Please design the rear closure of a pipetting workstation's tower. It holds the mains inlet, lets heat out and keeps fingers from live parts. The instrument draws up to 100 W.

Datum: top of the base, tower centre, x to the right seen from the front. The panel lies on the rear edges of two frame plates with M3 threads at x ±87.15, at 39, 304 and 569 mm up. Side covers stand 187 mm apart, and the roof is 613.5 mm up.

The IEC C14 inlet is centred at x 40, 174 mm up. Its body is 47.3 x 27.3 mm, its flange 50.5 x 30.5 mm, and its catches spring out 1.5 mm behind the flange. An earth wire from it must reach an M4 terminal on the panel. Inside, the controller board spans 24 to 124 mm up and the lift motor 460 to 536 mm. Wiped with ethanol, 10 to 30 °C, 300 a year.

Heat, earth and the inlet shape this part. It is a flat sheet of aluminium 5052-H32, laser cut and painted. At 1.52 mm it suits the inlet's catches, which snap in behind a 47.5 x 27.5 mm opening.

Air enters low and leaves high. One field of slots lies behind the board, centred 75 mm up, and one at the top of the lift motor, centred 75 mm below the roof. Each has 13 upright slots of 60 x 3 mm, about 13 x 178 = 2300 mm² open. A finger can't enter 3 mm, and the 7 mm bars between the slots keep the sheet stiff.

A 4 mm hole at x 5, 214 mm up, takes a pressed-in M4 earth stud close to the inlet. The paint is masked there, because an earth washer has to touch bare metal.

Six 3.4 mm holes match the frame's threads. The width of 186.4 mm leaves 0.3 mm to each side cover. The height of 612.88 mm leaves 0.3 mm to the base and 0.3 mm to the roof. A sheet of 613.48 mm would fill the whole space between them, and its paint would make it too tall to go in.

CAD program (build123d, mm):

```python
"""Back panel, drawn lying flat: y is up from the top of the base, and z runs from the outer face into the tower."""

from build123d import *

SHEET, PLATE = 1.52, 12.7
CLEARANCE = {3: 3.4, 4: 4.5, 5: 5.5, 6: 6.6}
CAP_HEAD = {3: 5.5, 4: 7, 5: 8.5, 6: 10}
SIDES = (-1, 1)
BASE_W = 270
BASE_FRONT = -125
BASE_BACK = 237
FOOT_H = 10
BASE_H = 51
BASE_WALL = 7
BASE_TOP = FOOT_H + BASE_H
FEET = [(s * (BASE_W / 2 - 23), y) for s in SIDES for y in (BASE_FRONT + 23, BASE_BACK - 23)]
NEST_PITCH = 160
NESTS = [(k - 1.5) * NEST_PITCH for k in range(4)]
DECK_X, DECK_Z = -NESTS[1], 65
DECK_RAIL_H = 9.5
DECK_GUIDE_H = 16
DECK_BLOCK_X = 55
SEAT_Z = DECK_Z - DECK_GUIDE_H
CHANNEL_Z = DECK_Z - DECK_RAIL_H - 1
MODULE = 1
TEETH = 18
PINION_Y = 33
PINION_R = MODULE * TEETH / 2
RACK_H = 9.525
INSIDE = 187
HEIGHT = 676
PANEL_Y = 72
BACK_Y = 205
CHIN_Y = -90
CHIN_Z = 409
LEAN = 6
BEZEL_T = 6
SLOT_X = 59.5
INLET_X, INLET_Z, INLET_W, INLET_H = 40, 235, 47.5, 27.5  # IEC C14 module
CHEEK_H = HEIGHT - SHEET - BASE_TOP
CHEEK_X, BAY_W = (INSIDE - PLATE) / 2, INSIDE - 2 * PLATE
SADDLE_Y, SADDLE_H, LIFT_GUIDE_H = 78, 138, 28
UPRIGHT_Y = SADDLE_Y + PLATE + LIFT_GUIDE_H
BAY_Y, SCREW_Y = UPRIGHT_Y + PLATE, UPRIGHT_Y - LIFT_GUIDE_H / 2
LIFT_UP, LIFT_DOWN, RAIL_X, RAIL_L = 3, 108, 37.5, 280
NUT_FLANGE = 5
NUT_HOLES = 18
NEMA23_HOLES = 47.14
NEMA17_HOLES = 31
NUT_BLOCK_H = 25.4
FLOOR_Z = 360.5
FLOOR_T = 6.35
ARM_Z = FLOOR_Z + FLOOR_T
ARM_T = 7.94
SHROUD_Y = -68.5
SHELF_Z, BEARING_Z = ARM_Z + SADDLE_H + LIFT_UP, ARM_Z - LIFT_DOWN
HEAD_D = 94
HEAD_H = 65.3
SEAT_GAP = 0.2
HEAD_Z = FLOOR_Z - SEAT_GAP - HEAD_H
CAM_X = 75
CAM_DROP = 8.5
CAM_L = 41
CLAMP_L = 32
CAM_Z = FLOOR_Z - CAM_DROP
CLAMPS_Y = [(CLAMP_L - HEAD_D) / 2 + k * (CLAMP_L + CAM_L) for k in (0, 1)]
STROKE, BLOW_OUT, EJECT, DRAWN = 31, 1.5, 4.5, 11
SINK, RISE = DRAWN + BLOW_OUT + EJECT, STROKE - DRAWN
BORE_L = 44
SEAL_PLATE_T, PISTON_PLATE_T, DRIVE_PLATE_T = 3, 4, 4.5
PISTON_PLATE_Z = HEAD_Z + BORE_L + SEAL_PLATE_T + SINK
RAM_H = 67
RAM_Z = PISTON_PLATE_Z + PISTON_PLATE_T + DRIVE_PLATE_T
BRIDGE_Z = RAM_Z + RAM_H + RISE
BOARD_X = 13
BOARD_Z = 135
SPACER_L = 30
BOARD_HOLES = [(a * 60, b * 45) for a in SIDES for b in SIDES]
SUPPLY_X = 15
SUPPLY_Z = 365
SUPPLY_SINK = 3.7
DOWN = (0, 0, -1)
FRONT = (0, -1, 0)
REAR = (0, 1, 0)
RACK = Pos(DECK_X, PINION_Y + PINION_R, DECK_Z - RACK_H)
SHELF = Pos(0, SCREW_Y, SHELF_Z)
NUT_BLOCK = Pos(0, SCREW_Y, ARM_Z)
BRIDGE = Pos(0, 0, BRIDGE_Z)
RAM = Pos(0, 0, RAM_Z)
CLAMPS = [Pos(s * CAM_X, y, CAM_Z) * Rot(0, 0, 90 - 90 * s) for s in SIDES for y in CLAMPS_Y]
SEAL_PLATE = Pos(0, 0, HEAD_Z + BORE_L)
DRIVE_PLATE = Pos(0, 0, PISTON_PLATE_Z + PISTON_PLATE_T)
BEZEL = Pos(0, CHIN_Y, CHIN_Z) * Rot(90 - LEAN, 0, 0)
BACK_PANEL = Pos(0, BACK_Y, BASE_TOP) * Rot(90, 0, 0)
BOARD = Plane((BOARD_X, BAY_Y + SPACER_L, BOARD_Z), (-1, 0, 0), REAR).location
LIFT_MOTOR = SHELF * Pos(0, 0, PLATE)
PLUNGER_MOTOR = BRIDGE * Pos(0, 0, PLATE)
LEAD_NUTS = [NUT_BLOCK * Pos(0, 0, NUT_BLOCK_H), RAM * Pos(0, 0, RAM_H)]


def facing(way, x, y, z):
    return Plane((x, y, z), z_dir=way).location


def square(a, b=None):
    return [(i * a / 2, j * (b or a) / 2) for i in SIDES for j in SIDES]


LIFT_BLOCKS = [(s * RAIL_X, ARM_Z + z) for s in SIDES for z in (31, SADDLE_H - 31)]
DECK_BLOCK_HOLES, LIFT_BLOCK_HOLES, SUPPLY_HOLES = square(20, 45), square(26), (-39, 39)
RAIL_HOLES = [20 + 60 * k for k in range(5)]
DECK_RAIL_HOLES = [(120 * k - 300, s * 11.5) for k in range(6) for s in SIDES]  # every third pair of the rail's holes
EARTH, PANEL_EARTH = facing(REAR, 0, BAY_Y, 225), facing(FRONT, 5, BACK_Y - SHEET, 275)  # on metal masked from the coat
CEILING = BASE_TOP - BASE_WALL
SCREWS = {
    "Foot screw": ("ISO4762", 5, 16, [facing(DOWN, x, y, 6) for x, y in FEET]),
    "Deck motor screw": ("ISO10642", 3, 8, [Pos(x, PINION_Y + y, CHANNEL_Z) for x, y in square(NEMA17_HOLES)]),
    "Deck block screw": ("ISO4762", 4, 10, [facing(DOWN, s * DECK_BLOCK_X + x, y, SEAT_Z - 6) for s in SIDES for x, y in DECK_BLOCK_HOLES]),
    "Deck rail screw": ("ISO4762", 4, 12, [facing(DOWN, DECK_X + x, y, DECK_Z - 5) for x, y in DECK_RAIL_HOLES]),
    "Rack screw": ("ISO4762", 3, 12, [RACK * facing(DOWN, 120 * k, 6.5, 3.5) for k in range(-2, 3)]),
    "Frame screw": ("ISO4762", 6, 20, [facing(DOWN, s * CHEEK_X, y, CEILING) for s in SIDES for y in (85, 145, 192)]),
    "Cheek screw": ("ISO4762", 5, 16, [facing((s, 0, 0), s * (INSIDE / 2 - 6), UPRIGHT_Y + PLATE / 2, z) for s in SIDES for z in (85, 230, 400, 490)]),
    "Lift rail screw": ("ISO4762", 4, 18, [facing(FRONT, s * RAIL_X, UPRIGHT_Y - 9.7, SHELF_Z - RAIL_L + z) for s in SIDES for z in RAIL_HOLES]),
    "Bearing block screw": ("ISO4762", 5, 20, [facing(REAR, s * 14.5, BAY_Y, BEARING_Z - PLATE / 2) for s in SIDES]),
    "Shelf screw": ("ISO4762", 6, 25, [Pos(s * x, UPRIGHT_Y + PLATE / 2, SHELF_Z + PLATE) for s in SIDES for x in (38, 58)]),
    "Motor screw": ("ISO4762", 5, 16, [motor * Pos(x, y, 5) for motor in (LIFT_MOTOR, PLUNGER_MOTOR) for x, y in square(NEMA23_HOLES)]),
    "Flange screw": ("ISO4762", 3, 12, [nut * Pos(x, y, NUT_FLANGE) for nut in LEAD_NUTS for x, y in square(NUT_HOLES)]),
    "Saddle screw": ("ISO4762", 4, 12, [facing(FRONT, x + u, SADDLE_Y + 5, z + v) for x, z in LIFT_BLOCKS for u, v in LIFT_BLOCK_HOLES]),
    "Lug screw": ("ISO4762", 5, 16, [facing(FRONT, x, SADDLE_Y + 6, ARM_Z + NUT_BLOCK_H / 2 + z) for x, z in square(29, 12)]),
    "Arm screw": ("ISO4762", 6, 20, [facing((s, 0, 0), s * (SLOT_X + ARM_T / 2), SADDLE_Y + PLATE / 2, ARM_Z + z) for s in SIDES for z in (8, 56, 76)]),
    "Bridge screw": ("ISO4762", 5, 16, [facing((s, 0, 0), s * (SLOT_X + ARM_T / 2), y, BRIDGE_Z + PLATE / 2) for s in SIDES for y in (-42, 42)]),
    "Floor screw": ("ISO10642", 4, 16, [facing(DOWN, s * SLOT_X, y, FLOOR_Z) for s in SIDES for y in (-59, 59)]),
    "Clamp screw": ("ISO4762", 4, 14, [clamp * Pos(6, y, CAM_DROP + FLOOR_T) for clamp in CLAMPS for y in (-7, 7)]),
    "Seal plate screw": ("ISO10642", 3, 10, [SEAL_PLATE * Pos(x, s * 38.3, SEAL_PLATE_T) for s in SIDES for x in (-36, 0, 36)]),
    "Drive plate screw": ("ISO10642", 3, 8, [DRIVE_PLATE * Pos(x, y, DRIVE_PLATE_T) for x, y in square(36, 54) + square(90, 36)]),
    "Shroud screw": ("ISO7380", 3, 8, [facing(FRONT, s * SLOT_X, SHROUD_Y, z) for s in SIDES for z in (420, 445)]),
    "Front panel screw": ("ISO7380", 3, 8, [facing(FRONT, s * CHEEK_X, PANEL_Y, 127 + 125 * k) for s in SIDES for k in range(4)]),
    "Back panel screw": ("ISO7380", 3, 8, [facing(REAR, s * CHEEK_X, BACK_Y, 100 + 265 * k) for s in SIDES for k in range(3)]),
    "Roof screw": ("ISO7380", 3, 8, [Pos(s * CHEEK_X, y, HEIGHT) for s in SIDES for y in (85, 192)]),
    "Bezel screw": ("ISO10642", 3, 10, [BEZEL * Pos(s * 45, 220) for s in SIDES]),
    "Ledge screw": ("ISO7380", 4, 12, [BEZEL * facing(DOWN, s * 45, 20, -BEZEL_T) for s in SIDES]),
    "Cover screw": ("ISO4762", 4, 18, [facing((-s, 0, 0), s * BAY_W / 2, y, z) for s in SIDES for y, z in ((190, 215), (150, 460), (190, 645), (95, 645))]),
    "Supply screw": ("ISO4762", 3, 12, [facing(FRONT, SUPPLY_X, UPRIGHT_Y + SUPPLY_SINK, SUPPLY_Z + z) for z in SUPPLY_HOLES]),
    "Earth stud": ("ISO4762", 4, 25, [EARTH * facing(DOWN, 0, 0, -PLATE)]),
    "Board screw": ("ISO7380", 3, 8, [BOARD * Pos(x, y, 1.6) for x, y in BOARD_HOLES]),
}
ON_Z0 = (Align.CENTER, Align.CENTER, Align.MIN)
ON_Y0 = (Align.CENTER, Align.MIN)
CUT = Mode.SUBTRACT


def rounds(d, z0, z1, at=((0, 0),), mode=Mode.ADD):
    with Locations(*at), Locations((0, 0, z0)):
        Cylinder(d / 2, z1 - z0, align=ON_Z0, mode=mode)


def bores(d, z0, z1, at=((0, 0),)):
    rounds(d, z0, z1, at, CUT)


def seen_from(origin, places):
    return [origin.inverse() * place for place in places]


def clearance_holes(origin, *names):
    """Through holes for these screws, countersunk or counterbored where the head lies in the piece."""
    for standard, d, length, places in map(SCREWS.get, names):
        places = seen_from(origin, places)
        bores(CLEARANCE[d], -length, 0, places)
        if standard == "ISO4762":
            bores(CAP_HEAD[d] + 1, 0, 6, places)
        if standard == "ISO10642":
            with Locations(*places), Locations((0, 0, -1.12 * d)):
                Cone(0, 1.12 * d, 1.12 * d, align=ON_Z0, mode=CUT)


with BuildPart() as panel:
    with BuildSketch():
        with Locations((0, 0.3)):  # clear of the base, and as far below the roof
            Rectangle(INSIDE - 0.6, CHEEK_H - 0.6, align=ON_Y0)
        with Locations((INLET_X, INLET_Z - BASE_TOP)):
            Rectangle(INLET_W, INLET_H, mode=CUT)
        with Locations((0, 75), (0, CHEEK_H - 75)), GridLocations(10, 0, 13, 1):
            SlotOverall(60, 3, rotation=90, mode=CUT)
    extrude(amount=SHEET)
    clearance_holes(BACK_PANEL, "Back panel screw")
    bores(4, -SHEET, 0, seen_from(BACK_PANEL, [PANEL_EARTH]))

result = panel.part
```
